For phase contrast, a microscope's illuminator must pass only a ring of light, 2 mm wide on a mean radius of 7.5 mm. The piece that forms it is carried by a sheet 1.5 mm thick with a hole of 22.2 mm, and the ring has to lie 8 mm below the sheet's upper face, in the focal plane of the lens beneath. The sheet is shifted up to 1 mm each way for centring, over a hole of 25 mm in the slider below it. Light comes from above through a heat filter; nothing else may get through, and the surfaces must not glare. Yearly need: 300.

The ring lies 8 mm below its support, so the piece is a cup that hangs in the sheet's hole. It is turned from aluminium and anodised black.

The body is 22 mm across, 0.2 mm less than the hole, and a flange 24 mm wide and 1 mm thick rests on the sheet. In the 25 mm hole below, the cup has 1.5 mm all round, enough for the 1 mm shift. The bore is 19 mm, so the wall stands 1 mm outside the ring of light.

The floor is 0.8 mm thick, with its underside 8 mm below the sheet's face. A full ring would let the middle fall out, so it is milled as three curved slits, each one pass of a 2 mm cutter. Three bridges about 1.1 mm wide carry the central disc and cost little light. A thin floor also keeps the slits' edges from shading slanting rays.

CAD program (build123d, mm):

```python
"""Phase ring. A cup that hangs from the sheet, whose upper face is z = 0; the slits in its floor are the ring of light."""

from build123d import *

CUT = Mode.SUBTRACT
PHASE_RING = (7.5, 2)
RING_CUP = 22
RING_DEPTH = 8
RING_FLOOR = 0.8


def outline(corners):
    """A sketch through corners (u, v) or (u, v, radius)."""
    with BuildSketch() as sketch:
        with BuildLine():
            Polyline(*[c[:2] for c in corners], close=True)
        make_face()
        for u, v, radius in (c for c in corners if len(c) == 3):
            fillet(sketch.vertices().sort_by_distance((u, v, 0))[0], radius)
    return sketch.sketch


def turned(*corners, mode=Mode.ADD):
    """A body of revolution about z, through corners (radius, z)."""
    revolve(Plane.XZ * outline(corners), Axis.Z, mode=mode)


def arc_slot(at, radius, start, sweep, width, depth):
    """A curved slot about the place's z axis, cut down from its plane."""
    with BuildSketch() as slot:
        with BuildLine() as path:
            CenterArc((0, 0), radius, start, sweep)
        SlotArc(path.wire(), width)
    extrude(at * slot.sketch, depth, dir=-Plane(at).z_dir, mode=CUT)


def phase_ring_blank():
    r, floor = RING_CUP / 2, RING_FLOOR - RING_DEPTH
    with BuildPart() as cup:
        turned((0, -RING_DEPTH), (r - 0.3, -RING_DEPTH), (r, 0.3 - RING_DEPTH), (r, 0), (r + 1, 0), (r + 1, 1), (r - 1.5, 1), (r - 1.5, floor), (0, floor))
    return cup.part


radius, width = PHASE_RING
with BuildPart() as ring:
    add(phase_ring_blank())
    for start in (12, 132, 252):
        arc_slot(Pos(0, 0, RING_FLOOR - RING_DEPTH), radius, start, 96, width, RING_FLOOR)

result = ring.part
```
